- Flat deck of a small quadcopter. It carries four hanging motors and joins guard, boards, battery and camera. 5,000 a year, low cost.
- Datum: rotor centre, nose toward −y, mm.
- Motors: axes (±40.66, ±40.66), four M2 each on a 9 circle along x and y, shaft clip 4 across. Thrust 2.5 N each; 63.5 propellers draw air past the plate.
- Guard, M2: (±25.2, 0), (±14, −66.6), (±8.5, 59.4). It swells or shrinks 0.4%.
- Flight board, M2: 18.03 from centre on both axes, heads flush.
- Strap brackets: press nuts for 3.2 holes at (±16.8, ±7.3).
- Camera dampers: 4.4 necks for 2.5 thickness at (±14.8, −56) and (±14.8, −72.3); a 20 wide camera swings between.
- Action camera, M2: (0, −31.7), (±8.1, −51.5).
- Battery wires pass at (0, 52), tied to a flush M2 screw at (0, 46.9). Antenna leads rise at (0, 60).

The damper necks set the thickness at 2.5 mm. Phenolic laminate routed from sheet keeps the cost low; carbon would be about eight times as stiff, and that is the price paid here.

Most of the area over the propellers is cut away. What remains are arms 5 mm wide, struts to nose and tail, and motor pads 13.3 mm across. One arm alone, 34 mm from root to motor axis, would see 2.5 × 34 / 5.2 ≈ 16 MPa.

The flank holes are 2.4 mm and locate the guard. Nose and tail holes are 2.6 mm: 0.3 mm of play over 66.6 mm takes 0.45% of swelling. Board and tie screws are countersunk. A blind relief under each motor pad, 4.2 mm across and 1 mm deep, clears the shaft clip without piercing the pad.

The fork at the nose is 21.6 mm wide for the camera. The wire slot is chamfered on both sides so that it doesn't cut the insulation.

CAD program (build123d, mm):

```python
"""Arm plate."""

import math
from functools import cache
from build123d import *

WHEELBASE = 115
MOTOR = WHEELBASE / 2 * math.cos(math.radians(45))  # x and y of each rotor axis
PLATE_T = 2.5
BASE = (Align.CENTER, Align.CENTER, Align.MIN)
M2_CLEAR = 2.2
FLANK_SCREW, NOSE_SCREW, TAIL_SCREW = (25.2, 0), (14, -66.6), (8.5, 59.4)
TIE_POST = (0, 46.9)
STACK = 25.5  # flight board and video transmitter pattern, M2, turned 45 degrees
STACK_R = STACK * math.cos(math.radians(45))
BORE_R = 34
ACTION_X, ACTION_Y = 8.1, -51.5
ARM_W, PAD_D, EDGE_BREAK = 5, 13.3, 0.3
MOTOR_PCD = 9  # 14xx motor, four M2
SHAFT_RELIEF = (4.2, 1)  # for the motor shaft's clip
LOBE_X, LOBE_R = 27.7, 29
WINDOW_R = BORE_R + 0.3
PLATE_TAIL_Y, FORK_X = 62.3, 10.8
PLATE_PLAN = [(0, PLATE_TAIL_Y), (10.8, PLATE_TAIL_Y), (11.6, 59.2), (38.5, 43.2), (MOTOR, MOTOR), (14, 14), (14, -14), (MOTOR, -MOTOR), (42.6, -42.6), (19.9, -65.3), (18.9, -75.3), (16.3, -77.8), (FORK_X, -77.8), (FORK_X, -54.7), (0, -54.7)]
ARM_EDGE = ARM_W / 2 / math.cos(math.radians(45))  # where an arm's edge crosses the spine
REAR_WINDOW = [(0, ARM_EDGE), (34.3, 34.3 + ARM_EDGE), (34.3, 40.8), (0, 61.2)]
FRONT_WINDOW = [(0, -ARM_EDGE), (34.1, -34.1 - ARM_EDGE), (34.1, -44.1), (19.3, -58.9), (19.3, -54.3), (16.8, -52), (13.2, -51.5), (0, -41.8)]
PLATE_FILLETS = [(10.8, 62.3, 1.5), (11.6, 59.2, 3), (35.6, 45, 3), (38, 34.5, 3), (18.2, 14.6, 4.5), (26.2, 9.3, 2), (26.2, -9.3, 2), (18.2, -14.6, 4.5), (38, -34.5, 3), (38.2, -47, 3), (19.9, -65.3, 4), (18.9, -75.3, 1.5), (16.3, -77.8, 1.5), (FORK_X, -77.8, 2), (FORK_X, -54.7, 2.5),
                 (34.3, 37.8, 1.2), (34.3, 40.8, 1.2), (9.6, 55.5, 3.3), (14.7, 18.2, 5), (14.7, -18.2, 3.3), (34.1, -37.6, 2), (34.1, -44.1, 2), (19.3, -58.9, 1.05), (19.3, -54.3, 1.5), (16.8, -52, 1.5), (13.2, -51.5, 3), (7, -46.9, 4)]  # x, y, radius
LEAD_SLOT = (52, 10.6, 4, 1.5)  # y, length, width, corners: the XT30 lead's two wires are threaded down it before they are soldered, and turn forward under the tie post at R9
LEAD_BREAK = 0.5  # the chamfer on its lower edge
CABLE_NOTCH = (9, 5.2)  # lets the antenna leads up into the tail cover
ACTION_HOLES = [(0, -31.7), (-ACTION_X, ACTION_Y), (ACTION_X, ACTION_Y)]  # action camera mount, M2: screwed on from below while the plate is off, with a foot up to 3 high under the hood
SUNK = 0.9  # the depth of the plate screws' counterbores
FLANK_HOLE, END_HOLE = (2.4, 3.9), (2.6, 4.2)  # hole, counterbore: the flanks locate the plate; at nose and tail the guard may swell and shrink by 0.45%
PRESS_HOLE = 3.2
CSK_D = 3.8  # the head of an M2 countersunk screw
BRACKET_SCREW = (16.8, 7.3)
DAMPER_X, DAMPER_YS = 14.8, (-56, -72.3)
DAMPER_HOLE = 4.4


def both(*places):
    """Places on the left side, each followed by its twin on the right."""
    return [(side * x, y) for x, y in places for side in (1, -1)]


def cross(r):
    return [(r, 0), (0, r), (-r, 0), (0, -r)]


def level(z):
    return Plane.XY.offset(z)


def outline(corners, plane=Plane.XY):
    """A face through corners (u, v) or (u, v, radius)."""
    if sum(a[0] * b[1] - b[0] * a[1] for a, b in zip(corners, [*corners[1:], corners[0]])) < 0:
        corners = corners[::-1]
    with BuildSketch() as sketch:
        with BuildLine():
            Polyline(*(c[:2] for c in corners), close=True)
        make_face()
        for u, v, radius in (c for c in corners if len(c) > 2 and c[2]):
            fillet(sketch.vertices().sort_by_distance((u, v, 0))[0], radius)
    return plane * sketch.face()


MOTORS = both((MOTOR, MOTOR), (MOTOR, -MOTOR))
DAMPERS = both(*((DAMPER_X, y) for y in DAMPER_YS))
BRACKET_SCREWS = both(BRACKET_SCREW, (BRACKET_SCREW[0], -BRACKET_SCREW[1]))
MOTOR_HOLES = [(x + u, y + v) for x, y in MOTORS for u, v in cross(MOTOR_PCD / 2)]
PLAIN_HOLES, SUNK_HOLES = MOTOR_HOLES + ACTION_HOLES, [*cross(STACK_R), TIE_POST]


@cache
def plate_outline():
    """The plate seen from above, with its windows and without its holes."""
    with BuildSketch() as windows:
        for corners, y in ((REAR_WINDOW, MOTOR), (FRONT_WINDOW, -MOTOR)):
            with BuildSketch():
                add(outline(corners))
                with Locations((MOTOR, y)):
                    Circle(WINDOW_R, mode=Mode.INTERSECT)
    with BuildSketch() as plate:
        add(outline(PLATE_PLAN))
        for angle in (45, -45):
            Rectangle(WHEELBASE / 2, ARM_W, rotation=angle, align=(Align.MIN, Align.CENTER))
        with BuildSketch():
            with Locations((LOBE_X - LOBE_R, 0)):
                Circle(LOBE_R)
            Rectangle(2 * LOBE_R, 32, mode=Mode.INTERSECT)
            with Locations(MOTORS[::2]):
                Circle(WINDOW_R + 0.1, mode=Mode.SUBTRACT)
        with Locations(MOTORS[::2]):
            Circle(PAD_D / 2)
        split(bisect_by=Plane.YZ)
        add(windows.sketch, mode=Mode.SUBTRACT)
        for x, y, radius in PLATE_FILLETS:
            fillet(plate.vertices().sort_by_distance((x, y, 0))[0], radius)
        mirror(about=Plane.YZ)
        with Locations((0, LEAD_SLOT[0])):
            RectangleRounded(*LEAD_SLOT[1:], mode=Mode.SUBTRACT)
        with Locations((0, PLATE_TAIL_Y)):
            RectangleRounded(CABLE_NOTCH[0], 2 * CABLE_NOTCH[1], 1.5, mode=Mode.SUBTRACT)
        fillet([plate.vertices().sort_by_distance((x, y, 0))[0] for x, y in both((CABLE_NOTCH[0] / 2, PLATE_TAIL_Y))], 1)
    return plate.face()


with BuildPart() as plate:
    extrude(plate_outline(), PLATE_T, dir=(0, 0, 1))
    chamfer(plate.edges().group_by(Axis.Z)[-1], EDGE_BREAK)
    chamfer(plate.faces().sort_by(Axis.Z)[0].inner_wires().sort_by(SortBy.LENGTH)[0].edges(), LEAD_BREAK)
    with Locations(level(PLATE_T)):
        with Locations(PLAIN_HOLES):
            Hole(M2_CLEAR / 2)
        with Locations(BRACKET_SCREWS):
            Hole(PRESS_HOLE / 2)
        with Locations(both(TAIL_SCREW)):
            Hole(END_HOLE[0] / 2)
        for place, (hole, seat) in ((FLANK_SCREW, FLANK_HOLE), (NOSE_SCREW, END_HOLE)):
            with Locations(both(place)):
                CounterBoreHole(hole / 2, seat / 2, SUNK)
        with Locations(SUNK_HOLES):
            CounterSinkHole(M2_CLEAR / 2, CSK_D / 2, counter_sink_angle=90)
        with Locations(DAMPERS):
            Hole(DAMPER_HOLE / 2)
    with Locations(MOTORS):
        Cylinder(SHAFT_RELIEF[0] / 2, SHAFT_RELIEF[1], align=BASE, mode=Mode.SUBTRACT)

result = plate.part
```
